In an automatic screwdriver's spindle, the motor and the gearbox sit at opposite ends of a long tube, and this part carries the torque between them: 0.85 N m at peak, at up to 12,000 rpm, in both directions. Counted from the mouth of the motor shaft's socket, the gearbox pinion's socket opens 195 mm further on, facing it on the same axis; both are hexagons 6.05 mm across flats and 9 mm deep, and the passage between them is 19 mm wide at its narrowest. The fitter pushes the pinion on, in its bearing collar, without seeing the joint, both shafts have their own bearings and must not be pressed apart, the inside is dry and closed, and 200 are needed a year.

The sockets take a hexagon, so the simplest shaft is bright hexagon bar, 6 mm across flats, sawn to length. The 0.05 mm of play forgives a small misalignment, but it also lets the bar tilt: held 9 mm deep in the motor's socket, the free end of a plain sawn bar, 203 mm further out, can hang 203 x 0.05 / 9 = 1.1 mm off the axis. Its square end has no lead-in, and would butt against the pinion instead of sliding in blind. So both ends are turned to a 45 degree cone down to 2 mm at the tip, which finds the socket from up to (6.05 - 2) / 2 = 2 mm off the axis. Pushed home in the motor's socket, the coned shaft is held by 8.5 mm of full hexagon, and its free end hangs at most 201 x 0.05 / 8.5 = 1.2 mm off, which the cone covers.

The socket floors lie 195 + 2 x 9 = 213 mm apart. With the cones, each tip can also run 2 mm into the 6.15 mm pilot hole behind its hexagon. At 212 mm long the shaft so has 213 + 2 x 2 - 212 = 5 mm of end play, and cannot press on either bearing. When it is pushed fully to one side, the other end still sits 212 - 195 - 11 = 6 mm deep, and its cone takes 2.5 mm of that. The 3.5 mm of full hexagon left is enough: at a lever of 1.5 mm, 0.85 N m puts only about 95 N on each of the six flats.

Strength is no issue: 0.85 N m gives about 20 MPa in C45, so it needs no hardening. Speed decides the section. Taken as hinged at its ends, the bar whirls at about 17,000 rpm, well above 12,000. A middle turned down to 4 mm would bring that close to the running speed, and would cost more turning. So the full hexagon runs from cone to cone, with no shoulders or grooves.

The model, in build123d:

```python
"""Drive shaft, along X from its motor end, which lies 8.5 mm inside the mouth of the motor shaft's socket."""

from math import cos, radians, sin
from build123d import *

SPINDLE_X = -57
MOTOR_L = 153
FLANGE_T = 12
MOTOR_X = SPINDLE_X - FLANGE_T - MOTOR_L
CUP_AT = 10
GUARD_L = 4
ROTOR_AT, ROTOR_L, HEX_AF, HEX_DEPTH = CUP_AT + GUARD_L, 148, 6, 9
PINION_X = 135
X = Vector(1, 0, 0)


def outline(plane, corners):
    """A closed sketch; a third number rounds that corner, or chamfers it if negative."""
    with BuildSketch() as sketch:
        with BuildLine():
            Polyline(*[c[:2] for c in corners], close=True)
        make_face()
        for u, v, size in (c for c in corners if len(c) > 2):
            corner = sketch.vertices().sort_by_distance((u, v, 0))[0]
            fillet(corner, size) if size > 0 else chamfer(corner, -size)
    return plane * sketch.sketch


def along_x(xs, corners, mode=Mode.ADD):
    extrude(outline(Plane.YZ.offset(xs[0]), corners), xs[1] - xs[0], dir=X, mode=mode)


def hexagon(af):
    return [(af / 2 / cos(radians(30)) * cos(radians(a)), af / 2 / cos(radians(30)) * sin(radians(a))) for a in range(0, 360, 60)]


DRIVE_SHAFT_X = MOTOR_X + ROTOR_AT + ROTOR_L - HEX_DEPTH + 0.5
DRIVE_SHAFT_L = PINION_X + HEX_DEPTH - 0.5 - DRIVE_SHAFT_X
TIP_D = 2  # each end is a 45 degree cone, so that it finds its socket blind

with BuildPart() as part:
    along_x((0, DRIVE_SHAFT_L), hexagon(HEX_AF))
    cone = HEX_AF - TIP_D / 2  # runs out past the hexagon's corners
    revolve(outline(Plane.XY, [(0, 0), (0, HEX_AF, -cone), (DRIVE_SHAFT_L, HEX_AF, -cone), (DRIVE_SHAFT_L, 0)]), Axis.X, mode=Mode.INTERSECT)

result = part.part
```
